- Hangs one side plate of a module under an instrument beam. The same piece must serve left and right.
- Datum: x from its middle, y back from the beam's front face, z up from the beam's underside.
- Beam: a rib from y = 22 to 62, both flanks undercut at 60°. The channel behind it is 5 mm high and runs to y = 81.
- A loose jaw grips the front flank. Its M5 screw comes from the front at x = 0, z = -6.5, and enters this piece at y = 22.5, reaching 14.5 mm in.
- Side plate: M4 screws at (y, z) = (47, -8) and (65, -8). Some plates also carry 5 mm dowels at (28, -8) and (56, -8), standing out 6 mm.
- Load: 20 N m tipping forward, 50 N down.
- Quantity: 1,200 a year.

The beam's rib runs along x, so the clamp can be a slice of one extruded section, 25 mm wide. At 1,200 a year the die is worth having.

Its rear hook rises 4.5 mm into the 5 mm channel with the same 60° flank. Tightening the jaw wedges the flat top up against the rib. The 20 N m tipping moment becomes 20,000 / 40 = 500 N across the rib's width.

The M4 holes run right through, so either side takes a plate. The dowel holes are reamed to 5.02 mm from both faces, only 8 mm deep, which stops them 2 mm short of the jaw screw's thread. Across their 28 mm spacing the dowels take about 710 N each, or 24 MPa on 6 mm of engagement. A plate with dowels therefore does not slip round its screws. One without has only the friction of two M4 screws 18 mm apart: at 4 kN each and a coefficient of 0.15 that is 600 × 18 = 10,800 N mm, or about 11 N m. A plate that must carry the full 20 N m needs the dowels.

The model, in FreeCAD:

```python
"""Side clamp."""

import math
import FreeCAD as App
import Part
from FreeCAD import Vector

LEFT = Vector(-1, 0, 0)
RIGHT = Vector(1, 0, 0)
FRONT = Vector(0, -1, 0)
SLIP = 0.02
LEDGE_FRONT = 22
LEDGE_REAR = 62
LEDGE_ANGLE = 60
CLAMP_W = 25
CLAMP_FRONT = 12
CLAMP_REAR = 72
CLAMP_H = 16
JAW_H = 4.5
HANGER_DOWELS = ((28, -8), (56, -8))  # on some side plates; they take the tipping moment
PITCH = {2.5: 0.45, 3: 0.5, 4: 0.7, 5: 0.8, 6: 1.0, 8: 1.25}
JAW_SCREW = (5, 25)  # ISO10642 M5x25
SIDE_HOLES = [(47, -8), (65, -8)]


def round_body(*profile):
    """A solid of revolution about z; the profile is (diameter, z), closed along the axis unless it is a ring."""
    points = [Vector(d / 2, 0, z) for d, z in profile]
    face = Part.Face(Part.makePolygon(points + points[:1]))
    return face.revolve(Vector(0, 0, 0), Vector(0, 0, 1), 360)


def bore(way, spots, *profile):
    """Holes that open toward way; the profile is (diameter, depth) from the mouth inward."""
    tool = round_body((0, -profile[0][1]), *[(d, -depth) for d, depth in profile], (0, -profile[-1][1]))
    turn = App.Rotation(Vector(0, 0, 1), way)
    return [tool.transformed(App.Placement(spot, turn).toMatrix()) for spot in spots]


def drill(way, spots, d, depth, lead_in=0):
    mouth = [(d + 2 * lead_in, 0), (d, lead_in)] if lead_in else [(d, 0)]
    return bore(way, spots, *mouth, (d, depth))


def tap(way, spots, m, depth):
    pitch = PITCH[m]
    return bore(way, spots, (m, 0), (m, depth), (m - pitch, depth), (m - pitch, depth + 2 * pitch))


def dovetail(height):
    return height / math.tan(math.radians(LEDGE_ANGLE))


def clamp_section():
    front = LEDGE_FRONT + 0.5
    corners = [
        (front, -CLAMP_H),
        (CLAMP_REAR, -CLAMP_H),
        (CLAMP_REAR, JAW_H),
        (LEDGE_REAR - dovetail(JAW_H), JAW_H),
        (LEDGE_REAR, 0),
        (front, 0),
    ]
    points = [Vector(-CLAMP_W / 2, y, z) for y, z in corners]
    return Part.Face(Part.makePolygon(points + points[:1]))


clamp = clamp_section().extrude(Vector(CLAMP_W, 0, 0))

m, length = JAW_SCREW
grip = LEDGE_FRONT + 0.5 - CLAMP_FRONT
holes = tap(FRONT, [Vector(0, CLAMP_FRONT + grip, -6.5)], m, math.ceil(length - grip + 1.5 * PITCH[m]))
holes += drill(RIGHT, [Vector(CLAMP_W / 2, y, z) for y, z in SIDE_HOLES], 4, CLAMP_W)
for way in (LEFT, RIGHT):
    holes += drill(way, [Vector(way.x * CLAMP_W / 2, y, z) for y, z in HANGER_DOWELS], 5 + SLIP, 8, 0.3)

result = clamp.cut(holes)
Part.show(result)
```
